Design the air path of a suction robot, from filter to exhaust, round a bought blower. 60 a year.

Datum: (x, y) from the scanner's axis, y aft; z off the wall. It stands on a plate at z 19.
- Plate: inlet 80×50, R22, at (0, −24); outlets 9×44 at (±82.5, −28); M3 screws from below at (±41, −48/0). The filter stands in the inlet, up to z 24. M3 studs reach z 22 at (±48.5, −17), and a shell lies on the plate outside x ±90.
- Blower: upright at (0, −34), 55 diameter, 68 long, 28 mm inlet below, outlet at the top. Its air cools its motor. A soft ring, 2 mm when pressed, lies at each end. Leads leave both sides at z 96: one of 2 mm toward +x, two of 3.6 mm abreast toward −x.
- Inlet gasket: foam, 4 wide, 3 thick.
- Bars at x ±65 to ±71, up to z 36 with their screws.
- Board tray: underside at z 59, M3 at (±46, −1). A spacer's stud hangs down to z 55.5 at (−45.5, −22.5).
- A lid closes the top: M3 at (±28.5, −62.5/−5.5). Its ribs reach 5 mm down to the upper ring, and its tongues shut the leads' notches above z 98.
- Flow up to 36 L/s; suction 18 kPa.

The air has to rise through the blower and come back down to the plate, so I put the blower in a can. The can is 74 mm outside with a 2 mm wall, which leaves a 7.5 mm ring of space round the blower for the way down. Four ribs centre it.

Below is a flat plenum, 10 mm high over the filter's whole window. The filter takes up the lower 5 mm; the 5 mm left over it let its full area work. Round the eye's rim that gives the air 440 mm², against 616 mm² in the eye itself, so this is the narrowest place on its way: up to 82 m/s at 36 L/s. Its roof is 3 mm thick and has the 28 mm eye. A groove 2 mm deep sets the gasket's squeeze.

Two ducts leave the can, pass 1 mm over the bars' screws and turn down onto the outlets. Inside they are 14 × 44 mm over the bars, and on the way down 9 × 44 mm like the outlets, where 18 L/s each makes about 45 m/s at most. Their tops, at z 55, pass 0.5 mm under the stud that hangs from the board tray.

Can, plenum and curved ducts in one piece have no joints to leak, and printing in sintered nylon makes that without moulds or cores. Inserts take the screws, and notches let the leads out under the lid.

The model, in FreeCAD:

```python
"""Blower housing. The air comes up through filter, plenum and blower, cooling its motor, and goes down round it into the ducts."""

import FreeCAD as App
import Part
from FreeCAD import Vector

WALL = 2.5
INSERT_D = 4
INSERT_HOLE_L = 8
BOSS_D = 9
CHASSIS_Z = 16
CHASSIS_T = 3
DECK = CHASSIS_Z + CHASSIS_T
BLOWER_Y, BLOWER_D, BLOWER_L, BLOWER_EYE, BLOWER_LEADS_Z = -34, 55, 68, 28, 96
SEAT_ROOM = 2
CAN_R, CAN_WALL, CAN_FLOOR, CAN_HEADROOM, CAN_NOTCHES = 37, 2, (29, 32), 5, {1: 2.6, -1: 8}  # notches for its leads: side, width
BLOWER_Z = CAN_FLOOR[1] + SEAT_ROOM
CAN_TOP = BLOWER_Z + BLOWER_L + SEAT_ROOM + CAN_HEADROOM
LID_SCREWS = [(x, BLOWER_Y + y) for x in (28.5, -28.5) for y in (28.5, -28.5)]
FILTER_Y = -24
FILTER_SIZE = (80, 50)
FILTER_R = 22
GASKET_W = 4
GASKET_ROOM = 2
PLENUM_SCREWS = [(s * 41, y) for y in (-48, 0) for s in (1, -1)]
EXHAUST_X, EXHAUST_Y, DUCT_Z = (78, 87), (-50, -6), (39, 53)  # the air leaves through slots in the chassis, the plate under the housing, one on each side
STANDOFF_L = 40
TRAY_Z = DECK + STANDOFF_L
TRAY_BOSSES = [(46, -1), (-46, -1)]


def stud(x, y, d, low, high):
    """An upright cylinder, from low to high."""
    return Part.makeCylinder(d / 2, high - low, Vector(x, y, low))


LID_INSERTS = [(x, y, CAN_TOP) for x, y in LID_SCREWS]
TRAY_INSERTS = [(x, y, TRAY_Z) for x, y in TRAY_BOSSES]


def filter_plan(low, high, grow=0.0):
    """The filter's window in the chassis, from low to high."""
    length, width = FILTER_SIZE[0] + 2 * grow, FILTER_SIZE[1] + 2 * grow
    box = Part.makeBox(length, width, high - low, Vector(-length / 2, FILTER_Y - width / 2, low))
    corners = [e for e in box.Edges if e.BoundBox.ZLength > (high - low) / 2]
    return box.makeFillet(FILTER_R + grow, corners)


def ducts(wall):
    """From the can, over both rails and down to the slots in the chassis."""
    inner, outer, low, high = EXHAUST_X[0] - wall, EXHAUST_X[1] + wall, DUCT_Z[0] - wall, DUCT_Z[1] + wall
    front, rear = EXHAUST_Y[0] - wall, EXHAUST_Y[1] + wall
    half = [(inner, low), (inner, DECK), (outer, DECK), (outer, high)]
    points = [Vector(x, front, z) for x, z in half + [(-x, z) for x, z in reversed(half)]]
    section = Part.Face(Part.makePolygon(points + points[:1]))
    duct = section.extrude(Vector(0, rear - front, 0))
    corners = [
        e for e in duct.Edges
        if abs(e.CenterOfMass.z - high) < 0.01 and abs(abs(e.CenterOfMass.x) - outer) < 0.01
    ]
    return duct.makeFillet(10 + wall, corners)


def notch(side, low):
    """The way of the blower's leads through the can's wall."""
    width = CAN_NOTCHES[side]
    near, far = CAN_R - CAN_WALL - 0.5, CAN_R + 1
    corner = Vector(min(side * near, side * far), BLOWER_Y - width / 2, low)
    return Part.makeBox(far - near, width, CAN_TOP - low, corner)


roof, floor = CAN_FLOOR

housing = filter_plan(DECK, floor, GASKET_W + WALL)
housing = housing.fuse(
    [stud(0, BLOWER_Y, 2 * CAN_R, roof, CAN_TOP), ducts(CAN_WALL)]
    + [stud(x, y, BOSS_D, DECK, floor) for x, y in PLENUM_SCREWS]
    + [stud(x, y, BOSS_D, z - INSERT_HOLE_L - 2, z) for x, y, z in LID_INSERTS + TRAY_INSERTS]
).removeSplitter()

housing = housing.cut([filter_plan(DECK, roof), filter_plan(DECK, DECK + GASKET_ROOM, GASKET_W)])
housing = housing.cut([
    stud(0, BLOWER_Y, BLOWER_EYE, roof, floor),
    stud(0, BLOWER_Y, 2 * (CAN_R - CAN_WALL), floor, CAN_TOP),
    ducts(0),
])
housing = housing.cut([notch(s, BLOWER_LEADS_Z - 2) for s in CAN_NOTCHES])

# ribs centre the blower
rib = Part.makeBox(
    CAN_R - BLOWER_D / 2 - 1, CAN_WALL, BLOWER_L,
    Vector(BLOWER_D / 2 + 0.3, BLOWER_Y - CAN_WALL / 2, floor),
)
ribs = [rib.rotated(Vector(0, BLOWER_Y, 0), Vector(0, 0, 1), angle) for angle in (45, 135, 225, 315)]
housing = housing.fuse(ribs).removeSplitter()

housing = housing.cut(
    [stud(x, y, INSERT_D, DECK, DECK + INSERT_HOLE_L) for x, y in PLENUM_SCREWS]
    + [stud(x, y, INSERT_D, z - INSERT_HOLE_L, z) for x, y, z in LID_INSERTS + TRAY_INSERTS]
)

result = housing.removeSplitter()
Part.show(result)
```
